Cover wanted for the middle finger of a display hand: see-through, soft, one piece from knuckle to tip, 5 a year.

Underneath are three dark segments, about 17 mm wide, with hinges 0, 32 and 56 mm from the knuckle and the tip at 85 mm. The two outer hinges bend to 90° under the cover; their axes lie about 6.5 mm below the back of the finger. The palm side must stay free for gripping.

A sensing film, 0.15 mm thick, is bonded to your inner face and tears beyond 30 percent stretch. The film is stuck to the flanks of each segment, at 7.5 to 24.5, 41 to 49 and 63.5 to 76.5 mm. Five humidity discs, 5 mm across and 0.2 mm thick, sit at 10, 22, 45, 66 and 74 mm, 40° round from the middle of the back toward the little finger, and need air. The small motor has little force to spare for stretching the skin. Neighbouring fingers are 22.5 mm away.

Bending is the problem. Shutting both joints lengthens the back of the strip by about 2 × 6.5 × π/2 = 20 mm. Over its 86 mm that is 24 percent if it spreads evenly, and the film tears at 30. It does not spread evenly: the bonds on the flanks leave only 16.5 and 14.5 mm free over the two hinges.

So the strip is moulded with its joints already slightly bent, by 18 and 12°, and stands up to 1.7 mm off the finger over each hinge. That slack is used up before the film is pulled, but it is too little. With it, the free lengths are moulded about 19.3 and 16.6 mm long, and shutting draws them out to 16.5 + 10.2 = 26.7 and 14.5 + 10.2 = 24.7 mm. That is 38 and 49 percent. The back between the bonded flanks can give a little and ease this, but the film must be expected to tear. Before the cover is made, its back needs about 4 mm more slack moulded in over each hinge. That brings the stretch down to about 15 and 20 percent, which must be tested.

The material is very soft clear silicone, 0.9 mm thick, so that a joint can stretch it with little torque. It wraps 230° round the finger and leaves the palm side open. The hem on one side hangs loose near the tip, and a hood runs 3 mm past the fingertip.

Each disc has a 4.2 mm window over a 5 mm recess, so a lip holds its rim while air gets in. The mould has loose cheeks to free the wrapped edges.

The part in CadQuery (millimetres):

```python
"""Middle skin."""

import math
import cadquery as cq

SPRINGS = {"Finger spring": (18, 0.8, 8, 30), "End spring": (12, 0.8, 8, 27)}
LONG, SHORT, TIP = 32, 24, 29
LONG_ROWS = ((-6, -8.6, 8.6, -13.5, 6.4, 2.6), (14, -8.8, 8.8, -13.5, 6.5, 2.6), (38, -8.4, 8.4, -12, 6.5, 2.6))
SHORT_ROWS = ((-6, -8.4, 8.4, -13, 6.8, 2.6), (11, -8.5, 8.5, -13.5, 6.4, 2.5), (30, -8.2, 8.2, -12, 5.6, 2.5))
TIP_ROWS = ((-6, -8.3, 8.3, -12.5, 6.2, 2.5), (9, -8, 8, -13, 5.2, 2.5), (17, -7.2, 7.2, -11, 4.2, 2.4), (24, -5.8, 5.8, -7.5, 3.2, 2.3),
            (27.5, -4.2, 4.2, -4.8, 2.2, 2.1), (TIP, -2.2, 2.2, -2.8, 0.8, 2))
PHALANGES = {"long": (LONG_ROWS, LONG), "short": (SHORT_ROWS, SHORT), "tip": (TIP_ROWS, TIP)}
DIGITS = {"middle": ("long", "short", "tip")}
FILM_T, SKIN_T, SKIN_GAP = 0.15, 0.9, 0.1
DISC_D, DISC_T, DISC_WINDOW = 5, 0.2, 4.2
FINGER_DISCS = {"long": (10, 22), "short": (13,), "tip": (10, 18)}
DISC_TURN = 130
STRIP_FROM, STRIP_TURNS, HOOD, HOOD_RAKE, BLEND = 1.5, (-30, 200), 3, 0.7, 6
START_TOP, START_RAKE, START_FADE, JOINT_LIFT = 7, 0.55, 16, 1.7  # a strip clears its knuckle's cheeks, and stands off at each joint, as slack for its shutting
HEMS = {"middle": ((0, 0), (54, 0), (74, 9), (90, 5))}


def row_at(rows, x):
    """The row at x, on curves that pass through the given rows and never overshoot them."""
    x = min(max(x, rows[0][0]), rows[-1][0])
    k = min(sum(r[0] <= x for r in rows), len(rows) - 1) - 1
    rates = [[(v - u) / (b[0] - a[0]) for u, v in zip(a, b)] for a, b in zip(rows, rows[1:])]
    slopes = [rates[0], *([2 * p * q / (p + q) if p * q > 0 else 0 for p, q in zip(a, b)] for a, b in zip(rates, rates[1:])), rates[-1]]
    h = rows[k + 1][0] - rows[k][0]
    t = (x - rows[k][0]) / h
    return tuple((1 + 2 * t) * (1 - t) ** 2 * a + t * (1 - t) ** 2 * h * p + t * t * (3 - 2 * t) * b + t * t * (t - 1) * h * q
                 for a, b, p, q in zip(rows[k], rows[k + 1], slopes[k], slopes[k + 1]))[1:]


def steps(first, last, count):
    return [first + (last - first) * k / count for k in range(count + 1)]


def swell(t):
    """A smooth hump of height 1 between -1 and 1."""
    return (1 + math.cos(math.pi * t)) / 2 if abs(t) < 1 else 0


def on_oval(a, b, n, t):
    c, s = math.cos(t), math.sin(t)
    r = (abs(c) ** n + abs(s) ** n) ** (-1 / n)
    return a * r * c, b * r * s


def quarter_run(a, b, n):
    points = [on_oval(a, b, n, t) for t in steps(0, math.pi / 2, 40)]
    run = [0]
    for p, q in zip(points, points[1:]):
        run.append(run[-1] + math.dist(p, q))
    return run


def around(row, turn, off):
    """The point (y, z) of a row, turn degrees of its girth from +y over the top, and off outside it."""
    y0, y1, z0, z1, n = row
    mid = (z0 + z1) / 2
    turn = (turn + 180) % 360 - 180
    a, b = (y1 - y0) / 2, z1 - mid if turn >= 0 else mid - z0
    run = quarter_run(a, b, n)
    length = run[-1] * (1 - abs(abs(turn) - 90) / 90)
    k = min(sum(r <= length for r in run), 40) - 1
    y, z = on_oval(a, b, n, (k + (length - run[k]) / (run[k + 1] - run[k])) * math.pi / 80)
    out = (abs(y / a) ** (n - 1) / a, abs(z / b) ** (n - 1) / b)
    y, z = (v + off * w / math.hypot(*out) for v, w in zip((y, z), out))
    return (y0 + y1) / 2 + math.copysign(y, 90 - abs(turn)), mid + math.copysign(z, turn)


def curve(points):
    return cq.Edge.makeSpline(points, parameters=list(range(len(points))))


def bend_of(k):
    return SPRINGS["End spring" if k == 2 else "Finger spring"][0]


def link(digit, k):
    """The k-th phalanx of a digit, in the frame of its first."""
    if k == 0:
        return cq.Location()
    length = PHALANGES[DIGITS[digit][k - 1]][1]
    return link(digit, k - 1) * cq.Location((length, 0, 0), (0, 1, 0), bend_of(k))


def islands(kind):
    """The flat tops on a phalanx that carry its humidity discs, z outward."""
    def point(x, aside=0):
        return cq.Vector(x, *around(row_at(skin_rows(kind), x), DISC_TURN + aside, SKIN_GAP + FILM_T))
    slopes = [(x, point(x + 0.5) - point(x - 0.5), point(x, 2) - point(x, -2)) for x in FINGER_DISCS[kind]]
    return [cq.Location(cq.Plane(point(x), along, across.cross(along))) for x, along, across in slopes]


def shell_over(point, stations, edges, count, inside, outside):
    """A layer between two offsets of the surface point(x, turn, off); edges gives its first and last degree."""
    sections = []
    for s in stations:
        inner, outer = ([point(s, turn, off) for turn in steps(*edges, count)] for off in (inside, outside))
        sections.append(cq.Wire.assembleEdges([curve(inner), cq.Edge.makeLine(inner[-1], outer[-1]),
                                               curve(outer[::-1]), cq.Edge.makeLine(outer[0], inner[0])]))
    return cq.Solid.makeLoft(sections)


def strip_links(digit):
    """The phalanges under a strip: number, kind, and the distance from the strip's knuckle to each one's hinge."""
    links, start = [], 0
    for k, kind in enumerate(DIGITS[digit]):
        links.append((k, kind, start))
        start += PHALANGES[kind][1]
    return links


def skin_rows(kind):
    """A phalanx's rows; a fingertip's end is drawn out into a loose hood."""
    rows, length = PHALANGES[kind]
    if kind != "tip":
        return rows
    return (*rows[:2], (length - 7, -7.2, 7.2, -10.5, 4.2, 2.4), (length - 1, -6.4, 6.4, -9, 3.2, 2.2), (length + HOOD - 1, -4.8, 4.8, -8, 1.4, 2), (length + HOOD, -4, 4, -7.5, 0.5, 2))


def strip_point(digit, s, turn, off):
    """A finger strip at the distance s from its knuckle, in the frame of its first phalanx."""
    links = strip_links(digit)
    passed = [1, *(1 - swell(min(max((s - start + BLEND) / (2 * BLEND), 0), 1)) for _, _, start in links[1:]), 0]
    hem = row_at(HEMS[digit], s)[0] * max((turn - 165) / (STRIP_TURNS[1] - 165), 0) ** 2
    off += sum(JOINT_LIFT * swell((s - start - 2) / (BLEND + 2)) for _, _, start in links[1:]) * swell((turn - 90) / 200)
    scallop = START_RAKE * min(max(1 - (s - STRIP_FROM) / START_FADE, 0), 1)
    point, origin, angle = cq.Vector(), cq.Vector(), 0
    for (k, kind, start), share in zip(links, (a - b for a, b in zip(passed, passed[1:]))):
        c, n = math.cos(math.radians(angle)), math.sin(math.radians(angle))
        if share:
            y, z = around(row_at(skin_rows(kind), s - start), turn, off + SKIN_GAP)
            rake = HOOD_RAKE * max((s - start) / (PHALANGES[kind][1] + HOOD), 0) ** 2 if kind == "tip" else 0
            y, z = y - 0.4 * hem, z - 0.9 * hem
            x = s - start - rake * z / 2 + scallop * (START_TOP - z)
            point += (origin + cq.Vector(x * c + z * n, y, z * c - x * n)) * share
        origin += cq.Vector(c, 0, -n) * PHALANGES[kind][1]
        angle += bend_of(k + 1) if k < 2 else 0
    return point


def seats(digit):
    """The top face of each humidity disc, z outward."""
    return [link(digit, k) * top * cq.Location((0, 0, DISC_T)) for k, kind, _ in strip_links(digit) for top in islands(kind)]


def sheet(digit, inside, outside):
    """A layer of the panel, before its holes."""
    _, kind, start = strip_links(digit)[-1]
    end = start + PHALANGES[kind][1] + HOOD
    stations = [*steps(STRIP_FROM, end - 8, round(end / 3.2)), end - 5, end - 2.7, end - 1.1, end]
    return shell_over(lambda s, turn, off: strip_point(digit, s, turn, off), stations, STRIP_TURNS, 18, inside, outside)


name = "middle"

window = cq.Solid.makeCylinder(DISC_WINDOW / 2, 4, cq.Vector(0, 0, -2))
recess = cq.Solid.makeCylinder(DISC_D / 2, 2, cq.Vector(0, 0, -2))

cover = (
    cq.Workplane(obj=sheet(name, FILM_T, FILM_T + SKIN_T))
    .cut(cq.Workplane().newObject([window.moved(seat) for seat in seats(name)]))
    .cut(cq.Workplane().newObject([recess.moved(seat) for seat in seats(name)]))
)

result = cover
```
